This rigid cuff ties a wrist-driven prosthetic hand to the forearm; 200 a year, each to a scan. Millimetres from the wrist axis: X to the fingers, Z out of the back.

Under it lie two 1 mm fabric bands, 60.4 wide (65 at X −110), crown Z 30, corners R22. Four 2.5 rivets with 5 mm washers hold them. Strap ends, 20 wide, lie on both shoulders at X −43.5. The hand's lugs start at Y ±33.7; each pivot's bush is 7 across with a 0.5 flange. Flexion is 45°. Extension ends at 10°, where two horns (Y ±14.8 to 19.5, Z 19 to 25) must stop at X −3. Five cords, 280 N together, cross a 1.6 wire at X 3, Z 33.9; each ends in a 5×5×18 slider with an M3×35 screw and a 6.3×20 spring. The springs sit between two 1.5 mm plates, an end plate behind X −61 and a keeper behind X −85.5. Two 3×6 pins at X −4 gather the cords. A cover, held by an M3 knob at X −49, presses a watch at X −95 onto two pads. Moment 7 N m; sweat.

The cuff follows a scan and is full of undercuts, so I sinter it in PA12, then ream both bush seats in line. The skin is 3 mm thick, but only 2.25 mm under the sliders, 1.6 mm under the springs' plates and 1 mm under the rivets' washers. The arms are 3.2 mm thick and end at Y ±33.2, which leaves the bush flange its 0.5 mm.

A 3 mm skin alone is a poor beam for 7 N m, so a keel rises to Z 41.6 along the back. It also houses the five sliders, 6.6 mm apart at Z 35. Their ways are open at the front, so a slider lifts out with its cord; behind them lie beds for the springs.

Two buttresses under the arch meet the horns about 23 mm from the axis: 7,000 / 23 / 2 is 152 N each. A step behind each arm's head stops flexion at 45°. Hoods cover the strap ends and run out into the arms. The cords' grooves draw together as far as X −14; from there the cords cross a flat table and pass between two pins behind the wire.

The model, in build123d:

```python
"""Cuff."""

import math
from bisect import bisect
from itertools import accumulate
from build123d import *

WRIST_FLEXION = 45
SIDE_PLAY = 0.3  # round each strap end
SLIP, SLIDE = 0.15, 0.25  # a side, where a piece is pushed into sintered nylon, and where it runs in it
PRESS = 0.05
RUN = 0.05  # of the wire in its groove, and of the keeper in its slot
LEAD_IN = 0.3  # chamfer on turned ends and on the mouths of their seats
ARM_R = 8
ARM_T = 3.2
THROAT_FROM = 58
LUG_BOSS = 14
HORN_YS = (14.8, 19.5)
STOP_X = -3
BUTTRESS_ROWS = [(STOP_X, (22, 29.5), (20.5, 27.5)), (-7, (23, 30), (21.3, 28.5)), (-18, (27, 30), (25, 28.5))]
HEEL_R = 11.5  # a step behind the head stops the flexion
BUSH_D = 7
CORD_D = 0.7
CORDS = ["thumb", "index", "middle", "ring", "little"]
FOREARM_HALF, FOREARM_LOW, FOREARM_HIGH, FOREARM_R, SWELL_HALF, SWELL_LOW = 30.2, -18.2, 30, 22, 2.3, 1.2
BAND_FRONT = -20
BAND_SEAM = -62
BAND_REAR = -110
CUFF_T, CUFF_END, CUFF_HALF, CUFF_TAIL_HALF, PEAK_X = 3, -104, 21.5, 14, 3
ARCH_FRONT, SHOULDER, SPINE_LOW = -6.5, 27, 23
PEAK = [(PEAK_X, 0), (1, 11.5), (-2.5, 19), (-5.6, 24), (ARCH_FRONT, SHOULDER)]  # seen from the back
THROAT, HEEL = [(-2.5, 12), (ARCH_FRONT, 19)], [(-24.5, 17), (-20.5, 9), (-15.5, 0.5)]  # an arm's edges, from the side
HEEL_ANGLE = -90 - WRIST_FLEXION  # where the rear one ends on the heel's step
ARCH_LINING = [(BAND_FRONT + 0.3, 3.3, 1.1), (-8, 3.3, 1.1), (-4.5, 1.8, 0.2)]  # x, and how far the arch stands in on the back and at the sides
UNDER_PEAK = [(0.5, 26), (0.5, 28.2), (PEAK_X + 0.5, 33)]  # room for the shell's rim and the cords
KEEL_LOW, KEEL_TOP, KEEL_NOSE = 26, 41.6, -0.5  # the keel fills the cover, and makes a beam of the spine
KEEL_TAIL = [(-58, KEEL_TOP), (-61, 38.5), (-78, 38.5), (-89, 37), (-99, KEEL_LOW)]  # beside the springs it is two walls, which fall away under the watch
BAND_T = 1
WEBBING_T = 1
HOOD_R, HOOD_FROM, HOOD_TO, HOOD_END, HOOD_RUN = 27, 41, 51, 1.8, 12  # a hood on each edge of the cuff covers the strap's sewn end, and runs out into the arm
STRAP_X = -43.5
STRAP_W = 20
STRAP_START = 44
FOLD_GAP = 0.05
RIVET_D, RIVET_GRIP, RIVET_WASHER = 2.5, 2.5, (5, 2.7, 0.5)  # ISO 7092
BOW_WIRE, BOW_Z, BOW_APEX, BOW_R, BOW_SPAN, BOW_KNEE, BOW_STRAIGHT, BOW_LEG = 1.6, 33.9, 3, 17, 84, 2, 1.7, 3.2
RIDGE_W, RIDGE_BEHIND, RIDGE_SPAN = 2.6, 1, 44  # the bow lies in its groove
SLIDER_Z, WAY_END, WAY_LENGTH, ROOF_LENGTH = 35, -61, 36, 16.5  # ahead of the roof ways and grooves are open, and a slider lifts out with its cord
SLIDER_W = 5
SLIDER_PITCH = 6.6
CORD_GROOVE, GROOVE_R, GROOVE_END = 1.6, 20, -14  # each cord bends toward the gate in a groove, in which it moves only while its spring gives
END_PLATE_T = 1.5
END_PLATE_H = 6.8
KEEPER_BITE = 1.5
SPRING_D = 6.3
SPRING_FITTED = 20
SCREW_HEAD = 3
GATE_X = -4
GATE_W = 4.4
GATE_PIN = 3
GATE_PIN_LENGTH = 6
GATE_PIN_DEPTH = 4
FRONT_RIVETS = [(-33, -SLIDER_PITCH), (-33, SLIDER_PITCH)]  # sunk in the floors of two open ways
REAR_RIVETS = [(-81, lanes * SLIDER_PITCH) for lanes in (-1.5, 1.5)]  # sunk between the springs' beds, near the keel's walls and ahead of the keeper's slot
COVER_ROWS = [(-100, -21, 21, 22, 41, 3, 27), (-84, -21.5, 21.5, 22, 43.5, 3.7, 27), (-66, -21.5, 21.5, 22, 44.2, 4.2, 27),
              (-48, -21.5, 21.5, 22, 44, 3.9, 27), (-33, -21.2, 21.2, 22, 42.6, 3.7, 27), (-18, -19.2, 19.2, 22, 40.2, 3.1, 28), (3, -17, 17, 22, 37.6, 2.8, 28)]
COVER_WALL = 1.5
COVER_NOSE_R = 19
COVER_PLAY = 0.3
KNOB_X = -49
KNOB_Z = 43.8
KNOB_SEAT = 1.6
KNOB_BOSS = 9
WATCH_X, WATCH_Z, WATCH_TILT = -95, 49, -4  # the middle of the glass
WATCH_H = 10.5
WATCH_PAD, WATCH_PAD_Y, WATCH_SQUEEZE, WATCH_REST = (14, 3, 3), 17.9, 0.8, 7  # two foam pads on the cuff press the rim of the watch's back into the lip
ARM_OUT = FOREARM_HALF + CUFF_T
ON_BAND = FOREARM_R + WEBBING_T / 2
ON_STRAP = ON_BAND + WEBBING_T + FOLD_GAP
WAY_W = SLIDER_W + 2 * SLIDE
BAY_W = (len(CORDS) - 1) * SLIDER_PITCH + SPRING_D + 4 * SLIDE
SCREW_X = WAY_END - END_PLATE_T - SPRING_FITTED
KEEPER_X, WAY_FRONT = SCREW_X - SCREW_HEAD, WAY_END + WAY_LENGTH
KEEPER_W = BAY_W + 2 * KEEPER_BITE
WATCH_AT = Pos(WATCH_X, 0, WATCH_Z) * Rot(0, WATCH_TILT, 0)
ALONG = Rot(0, 90, 0)  # a round piece's Z becomes X
BASE = (Align.CENTER, Align.CENTER, Align.MIN)
TOP = (Align.CENTER, Align.CENTER, Align.MAX)
SIDES = (-1, 1)


def polar(r, angle, about=(0, 0)):
    return about[0] + r * math.cos(math.radians(angle)), about[1] + r * math.sin(math.radians(angle))


def section(y0, y1, z0, z1, n, mid):
    """A superellipse across X: y0 to y1 wide at height mid, z0 to z1 high, with the exponents n above and below."""
    y, half, edges = (y0 + y1) / 2, (y1 - y0) / 2, []
    turns = [k * math.pi / 400 for k in range(401)]
    for high, power in zip((z1 - mid, z0 - mid), n):
        fine = [Vector(0, y + half * math.copysign(abs(math.cos(t)) ** (2 / power), math.cos(t)), mid + high * (math.sin(t) ** (2 / power) if 0 < k < 400 else 0))
                for k, t in enumerate(turns)]
        run = [0, *accumulate((b - a).length for a, b in zip(fine, fine[1:]))]
        spots = [(bisect(run, s := run[-1] * k / 12) - 1, s) for k in range(1, 12)]
        points = [fine[0], *(fine[i] + (fine[i + 1] - fine[i]) * ((s - run[i]) / (run[i + 1] - run[i])) for i, s in spots), fine[-1]]
        ways = [Vector(0, 0, math.copysign(run[-1] / 12, way * high)) for way in (1, -1)]
        edges.append(Edge.make_spline(points, ways, parameters=list(range(13)), scale=False))
    return Wire(edges)


def even(rows, count):
    """Rows at even steps, on curves that pass through the given ones and never overshoot them."""
    steps = [math.hypot(b[0] - a[0], max(abs(v - u) for u, v in zip(a[1:5], b[1:5]))) for a, b in zip(rows, rows[1:])]
    rates = [[(v - u) / h for u, v in zip(a, b)] for a, b, h in zip(rows, rows[1:], steps)]
    slopes = [rates[0], *([2 * p * q / (p + q) if p * q > 0 else 0 for p, q in zip(a, b)] for a, b in zip(rates, rates[1:])), rates[-1]]
    for i in range(count):
        s, k = i * sum(steps) / (count - 1), 0
        while k < len(steps) - 1 and s > steps[k]:
            s, k = s - steps[k], k + 1
        t, h = s / steps[k], steps[k]
        yield [(1 + 2 * t) * (1 - t) ** 2 * a + t * (1 - t) ** 2 * h * p + t * t * (3 - 2 * t) * b + t * t * (t - 1) * h * q
               for a, b, p, q in zip(rows[k], rows[k + 1], slopes[k], slopes[k + 1])]


def body(rows, wall=0.0, past=(0, 0), dome=0, spine=Pos, count=10):
    """A smooth solid through rows (x, y0, y1, z0, z1, n, mid), set along spine(x). With wall: the room inside it.
    past lengthens its two ends; dome closes the far end over that depth."""
    rows = [[*r[:5], *(r[5] if isinstance(r[5], tuple) else (r[5], r[5])), r[6] if len(r) > 6 else (r[3] + r[4]) / 2] for r in rows]
    near = [(rows[max(k - 1, 0)], rows[min(k + 1, len(rows) - 1)]) for k in range(len(rows))]
    rows = [[r[0], *(r[i] + wall * math.hypot(1, (b[i] - a[i]) / (b[0] - a[0])) * (1 if i % 2 else -1) for i in range(1, 5)), *r[5:]]
            for r, (a, b) in zip(rows, near)]
    rows[0][0] -= past[0]
    rows[-1][0] += past[1]
    if dome:
        x, y0, y1, z0, z1, above, below, mid = rows.pop()
        rows += [[x - dome + (dome - wall) * math.sqrt(1 - f * f), y0 * f, y1 * f, mid + (z0 - mid) * f, mid + (z1 - mid) * f, above, below, mid]
                 for f in (1, 0.97, 0.9, 0.8, 0.65, 0.5, 0.3, 0.1)]
    return Solid.make_loft([spine(r[0]) * section(*r[1:5], r[5:7], r[7]) for r in even(rows, count)])


def facing(side, y):
    """A frame on the Y axis, y from the middle on that side; Z points outward."""
    return Pos(0, side * y, 0) * Rot(-90 * side, 0, 0)


def lane(name):
    """A cord's place beside the middle one."""
    return CORDS.index(name) - len(CORDS) // 2


def sector(r, first, last):
    with BuildSketch() as sketch:
        with BuildLine():
            rim = CenterArc((0, 0), r, first, last - first)
            Polyline(rim @ 1, (0, 0), rim @ 0)
        make_face()
    return sketch.sketch


def stop_section(side, inner, outer):
    """A horn's or a buttress's section across the arm, from its bottom and top at each side."""
    points = [(side * y, z) for y, heights in zip(HORN_YS, (inner[::-1], outer)) for z in heights]
    return Polygon(*points[::side], align=None)


def oval(x):
    """The outside of the bands at x: half width and bottom."""
    share = max((x - BAND_SEAM) / (BAND_REAR - BAND_SEAM), 0)
    return FOREARM_HALF + SWELL_HALF * share, FOREARM_LOW - SWELL_LOW * share


def round_forearm(rows):
    """The forearm through rows (x, how much it is grown there on the back, and at the sides), with its sides drawn on past the palm."""
    with BuildPart() as part:
        for x, back, side in rows:
            with BuildSketch(Plane.YZ.offset(x)):
                with Locations((0, FOREARM_HIGH + back)):
                    RectangleRounded(2 * (oval(x)[0] + side), 80, FOREARM_R + back, align=(Align.CENTER, Align.MAX))
        loft(ruled=True)
    return part.part


def cuff_skin(t, x0, x1):
    return round_forearm([(x, t, t) for x in (x0, BAND_SEAM, x1)])


def bow_foot():
    """The end of the bow's arc, and the place of its leg."""
    end = polar(BOW_R, BOW_SPAN / 2, (BOW_APEX - BOW_R, 0))
    return end, polar(BOW_STRAIGHT + BOW_KNEE, BOW_SPAN / 2 + 90, end)


def rivets():
    """The faces on which the rivets' flat heads bear, inside the bands."""
    return [Pos(x, y, FOREARM_HIGH - BAND_T) for x, y in FRONT_RIVETS + REAR_RIVETS]


def gate_pins():
    """The floors of the gate pins' holes."""
    return [Pos(GATE_X, side * (GATE_W + GATE_PIN) / 2, SLIDER_Z - CORD_GROOVE / 2 - GATE_PIN_DEPTH) for side in SIDES]


def watch_pads():
    """The faces on which the watch's pads are glued."""
    return [WATCH_AT * Pos(0, side * WATCH_PAD_Y, WATCH_SQUEEZE - WATCH_PAD[2] - WATCH_H) for side in SIDES]


def cord_groove(name):
    """A cord's middle line from the front of its way to the gate: an arc and a straight."""
    y, side = lane(name) * SLIDER_PITCH, math.copysign(1, lane(name))
    centre, gate = (WAY_FRONT, y - side * GROOVE_R), (GATE_X, lane(name) * CORD_D)
    leaves = polar(GROOVE_R, math.degrees(math.atan2(gate[1] - centre[1], gate[0] - centre[0]) + side * math.acos(GROOVE_R / math.dist(centre, gate))), centre)
    with BuildLine() as line:
        if lane(name):
            TangentArc((WAY_FRONT, y), leaves, tangent=(1, 0))
        Line(leaves, gate)
    return line.wire()


def keel():
    """Fills the cover from the watch to the nose, with the bay of the springs and the boss of the knob"""
    with BuildPart() as part:
        add(body(COVER_ROWS, COVER_WALL + COVER_PLAY, past=(1, 1)))
        with BuildSketch(Plane.XZ):
            Polygon((PEAK_X, KEEL_LOW), (PEAK_X, KEEL_TOP), *KEEL_TAIL, align=None)
        extrude(amount=CUFF_HALF, both=True, mode=Mode.INTERSECT)
        with BuildSketch():
            with Locations((KEEL_NOSE - COVER_NOSE_R, 0)):
                Circle(COVER_NOSE_R)
                Rectangle(-CUFF_END, 2 * CUFF_HALF, align=(Align.MAX, Align.CENTER))
            with Locations((WAY_END, 0)):
                Rectangle(-CUFF_END, BAY_W, align=(Align.MAX, Align.CENTER), mode=Mode.SUBTRACT)
        extrude(amount=WATCH_Z, mode=Mode.INTERSECT)
        with Locations((KNOB_X, 0, KNOB_Z - KNOB_SEAT)):
            Cylinder(KNOB_BOSS / 2, KNOB_SEAT + 1, align=TOP)
    return part.part


def cord_ways():
    """The sliders' ways, the cords' grooves and the table of the gate; behind the ways the beds of springs and plates"""
    lanes, floor, table = [lane(name) * SLIDER_PITCH for name in CORDS], SLIDER_Z - WAY_W / 2, SLIDER_Z - CORD_GROOVE / 2
    above = (Align.MIN, Align.CENTER, Align.MIN)
    with BuildPart() as ways:
        with Locations(*[(WAY_END - 1, y, floor) for y in lanes]):
            Box(WAY_LENGTH + 1, WAY_W, WAY_W, align=above)
        with Locations(*[(WAY_END + ROOF_LENGTH, y, floor) for y in lanes]):
            Box(WAY_LENGTH - ROOF_LENGTH, WAY_W, 2 * WAY_W, align=above)
        with Locations((GROOVE_END, 0, table)):
            Box(PEAK_X - GROOVE_END, 2 * CUFF_HALF, 2 * WAY_W, align=above)
        with BuildSketch(Plane.XY.offset(table)):
            for name in CORDS:
                SlotArc(cord_groove(name), CORD_GROOVE)
        extrude(amount=2 * WAY_W)
        with Locations(*[Pos(WAY_END - 1, y, SLIDER_Z) * ALONG for y in lanes]):
            Cylinder(SPRING_D / 2 + SLIP, WAY_END - CUFF_END, align=TOP)
        for x, width in ((WAY_END, BAY_W), (KEEPER_X + RUN, KEEPER_W + 2 * SLIP)):
            with Locations((x, 0, SLIDER_Z - END_PLATE_H / 2)):
                Box(END_PLATE_T + SLIP, width, 2 * END_PLATE_H, align=(Align.MAX, Align.CENTER, Align.MIN))
        with Locations((KNOB_X, 0, SLIDER_Z)):  # for the knob's M3 insert
            Cylinder(2, 2 * SLIDER_W, align=BASE)
        with Locations(*gate_pins()):
            Cylinder((GATE_PIN - PRESS) / 2, GATE_PIN_LENGTH, align=BASE)
    return ways.part


def strap_hood():
    corner, end = (FOREARM_HALF - FOREARM_R, FOREARM_HIGH - FOREARM_R), STRAP_W / 2 + HOOD_END
    with BuildPart() as hood:
        for x, r in ((-end, HOOD_R), (end, HOOD_R), (end + HOOD_RUN, FOREARM_R + CUFF_T - SLIP)):
            with BuildSketch(Plane.YZ.offset(STRAP_X + x)):
                with Locations(corner):
                    Polygon((0, 0), polar(r, HOOD_FROM), polar(r, HOOD_TO), polar(FOREARM_R + CUFF_T - SLIP, HOOD_TO + 6), align=None)
                    Circle(FOREARM_R, mode=Mode.SUBTRACT)
        loft(ruled=True)
        with BuildSketch(Plane.YZ.offset(STRAP_X)):
            with Locations(corner):
                add(sector(ON_STRAP + WEBBING_T / 2 + SIDE_PLAY, 0, 94 - STRAP_START))
        extrude(amount=STRAP_W / 2 + SIDE_PLAY, both=True, mode=Mode.SUBTRACT)
    return hood.part


def buttress(side):
    with BuildPart() as part:
        for x, inner, outer in BUTTRESS_ROWS:
            with BuildSketch(Plane.YZ.offset(x)):
                stop_section(side, inner, outer)
        loft(ruled=True)
    return part.part


ahead, behind, far, bow_centre = LUG_BOSS + 2, CUFF_END - 5, 45, (BOW_APEX - BOW_R, 0)
hood_x = STRAP_X + STRAP_W / 2 + SIDE_PLAY
with BuildPart() as cuff:
    add(cuff_skin(CUFF_T, CUFF_END - 1, LUG_BOSS + 1))
    add(keel())
    with BuildSketch(Plane.XY.offset(BOW_Z)):  # ridge behind the bow
        with BuildLine(mode=Mode.PRIVATE) as ridge:
            CenterArc(bow_centre, BOW_R - RIDGE_BEHIND, -RIDGE_SPAN / 2, RIDGE_SPAN)
        SlotArc(ridge.edge(), RIDGE_W)
    extrude(amount=-2)
    with Locations((*bow_centre, BOW_Z)):
        Torus(BOW_R, (BOW_WIRE + RUN) / 2, mode=Mode.SUBTRACT, major_angle=2 * RIDGE_SPAN, rotation=(0, 0, -RIDGE_SPAN), align=None)
    add(round_forearm([(x, 0, 0) for x in (CUFF_END - 2, BAND_SEAM, ARCH_LINING[0][0])]), mode=Mode.SUBTRACT)
    add(round_forearm([(x, -back, -side) for x, back, side in (*ARCH_LINING, (ahead, *ARCH_LINING[-1][1:]))]), mode=Mode.SUBTRACT)
    with BuildSketch(Plane.XZ):
        Polygon(*UNDER_PEAK[::-1], (PEAK_X + 0.5, UNDER_PEAK[0][1]), align=None)
    extrude(amount=CUFF_HALF, both=True, mode=Mode.SUBTRACT)

    with BuildSketch():  # seen from the back: arch and spine
        Polygon((hood_x, far), (hood_x, CUFF_HALF), (CUFF_END + 10, CUFF_HALF), (CUFF_END, CUFF_TAIL_HALF), (CUFF_END, 0), (ahead, 0), (ahead, far), align=None)
        mirror(about=Plane.XZ)
    extrude(amount=far, both=True, mode=Mode.INTERSECT)
    with BuildSketch(Plane.XZ):  # seen from the side: the arms with their heels
        with BuildLine():
            below = CenterArc((0, 0), ARM_R, HEEL_ANGLE, THROAT_FROM - HEEL_ANGLE)
            throat = Spline(below @ 1, *THROAT, tangents=(below % 1, (0, 1)))
            Polyline(throat @ 1, (ahead, THROAT[-1][1]), (ahead, far), (behind, far), (behind, SPINE_LOW), (hood_x, SPINE_LOW))
            heel = Spline((hood_x, SPINE_LOW), *HEEL, polar(HEEL_R, HEEL_ANGLE), tangents=((1, 0), below % 0))
            Line(heel @ 1, below @ 0)
        make_face()
    extrude(amount=far, both=True, mode=Mode.INTERSECT)
    with BuildSketch(Plane.XY.offset(THROAT[-1][1])):  # the peak over the wrist
        with BuildLine():
            peak = Spline(*PEAK, tangents=((0, 1), (0, 1)))
            Polyline(peak @ 1, (ARCH_FRONT, far), (ahead, far), (ahead, 0), peak @ 0)
        make_face()
        mirror(about=Plane.XZ)
    extrude(amount=far, mode=Mode.SUBTRACT)

    add([buttress(side) for side in SIDES])
    add([strap_hood(), mirror(strap_hood(), Plane.XZ, mode=Mode.PRIVATE)])
    with Locations(*watch_pads()):  # a rest for each pad stands on the keel's wall
        Box(*WATCH_PAD[:2], WATCH_REST, align=TOP)
    add(cord_ways(), mode=Mode.SUBTRACT)
    with Locations(*[facing(side, ARM_OUT) for side in SIDES]):
        CounterSinkHole(BUSH_D / 2, BUSH_D / 2 + LEAD_IN, 2 * ARM_T, 90)
    with Locations(*rivets()):
        Cylinder(RIVET_D / 2 + SLIP, RIVET_GRIP, align=BASE, mode=Mode.SUBTRACT)
    with Locations(*[place * Pos(0, 0, RIVET_GRIP - RIVET_WASHER[2]) for place in rivets()]):
        Cylinder(RIVET_WASHER[0] / 2 + SLIP, CUFF_T, align=BASE, mode=Mode.SUBTRACT)
    x, y = bow_foot()[1]
    with Locations((x, y, BOW_Z), (x, -y, BOW_Z)):
        Cylinder(BOW_WIRE / 2 + SLIP, BOW_LEG + BOW_KNEE + 0.5, align=TOP, mode=Mode.SUBTRACT)

result = cuff.part
```
